Each leg of a folding drum stool ends in two steel strips, 18 × 4 mm, which need a foot that grips stage floors, does not mark them and stays on when the stool is lifted. Taking the ankle rivet as datum, 62.4 mm above the floor, the strips' centres lie 4.2 mm either side of the leg's middle plane; their tails start 7.5 mm outward and 11.3 mm below the rivet and run down and outward for 30 mm at 70° to the floor, ending in 4 mm corner radii. A brace with a 7.5 mm end radius pivots on the rivet between the strips and must stay free, and the worst foot carries 787 N; 60,000 are needed a year.

The foot has to cushion sharp strip ends and hold by itself. Natural rubber does both, compression-moulded with the parting down the middle plane. The usual carbon-black filler can mark a stage floor, so the compound must be a non-marking one, filled with silica.

Two blind slots follow the tails at 70°. They are 17.5 × 3.5 mm, 0.5 mm tighter than the strips each way, so the foot is pushed on and grips without a fastener. The slots end in rounded corners like the strips, and about 21 mm of rubber remains under them.

The block widens from 26 mm at rivet height to 31 mm at the floor, which leaves roughly 7 to 8 mm beside the strips. Its sole is gently curved and touches 22 mm outboard of the rivet. The mouth starts 15 mm from the rivet, 7.5 mm clear of the brace's end. Outer edges are rounded by 2.5 mm.

CAD program (CadQuery, mm):

```python
"""Foot. Built round the ankle rivet, as it stands on the floor."""

import math
import cadquery as cq

PIVOT_Z = 271
LEG_SPAN, LEG_SLOPE, LEG_ARC = 290, 46, 800
ANKLE_Z = PIVOT_Z - LEG_SPAN * math.sin(math.radians(LEG_SLOPE))
TAIL_TURN = math.degrees(math.asin(LEG_SPAN / 2 / LEG_ARC))
STRIP_T = 4
LEG_W = 18
TAIL_AT, TAIL_L, TAIL_SLOPE, TAIL_R = 13.5, 30, 70, 4  # past the ankle rivet the strip turns down the middle of the foot
PLAY = 0.2
BRACE_GRIP = STRIP_T + 2 * (PLAY + STRIP_T)
SHIN_Y = (BRACE_GRIP - STRIP_T) / 2
FOOT_TOP, FOOT_TOP_W, FOOT_T, FOOT_SOLE_T, FOOT_EDGE = 15, 27, 26, 31, 2.5
FOOT_HEEL, FOOT_SOLE, FOOT_TOE, FOOT_INSTEP = (7, -61), (22, -ANKLE_Z), (40, -58.5), (32, -28)
FOOT_SQUEEZE = 0.5  # each slot is tighter than its strip
FOOT_MOUTH = cq.Location((0, 0, 0), (0, 1, 0), LEG_SLOPE + TAIL_TURN) * cq.Location((FOOT_TOP, 0, 0))  # x runs down the strips
FOOT_SLOTS = (FOOT_MOUTH * cq.Location((TAIL_AT - FOOT_TOP, 0, 0))).toTuple()[0]  # where the strips turn into their tails

outer, inner = [
    (p[0], p[2])
    for p in ((FOOT_MOUTH * cq.Location((0, 0, side * FOOT_TOP_W / 2))).toTuple()[0] for side in (1, -1))
]
profile = (
    cq.Workplane("XZ")
    .moveTo(*outer)
    .lineTo(*inner)
    .lineTo(*FOOT_HEEL)
    .spline([FOOT_SOLE, FOOT_TOE], tangents=[(1, -0.25), (1, 0), (1, 0.45)], includeCurrent=True)
    .threePointArc(FOOT_INSTEP, outer)
    .close()
)
foot = profile.extrude(FOOT_SOLE_T).union(profile.toPending().extrude(-FOOT_SOLE_T))

flare = (
    cq.Workplane("YZ", origin=(-ANKLE_Z, 0, 0))
    .polyline([
        (-FOOT_T / 2, 0),
        (-FOOT_SOLE_T / 2, -ANKLE_Z - 1),
        (FOOT_SOLE_T / 2, -ANKLE_Z - 1),
        (FOOT_T / 2, 0),
    ])
    .close()
    .extrude(2 * ANKLE_Z)
)
foot = foot.intersect(flare).edges().fillet(FOOT_EDGE)

slots = (
    cq.Workplane("XY")
    .pushPoints([(0, -SHIN_Y), (0, SHIN_Y)])
    .box(2 * TAIL_L, STRIP_T - FOOT_SQUEEZE, LEG_W - FOOT_SQUEEZE)
    .edges("|Y")
    .fillet(TAIL_R)
    .rotate((0, 0, 0), (0, 1, 0), TAIL_SLOPE)
    .translate(FOOT_SLOTS)
)

result = foot.cut(slots)
```
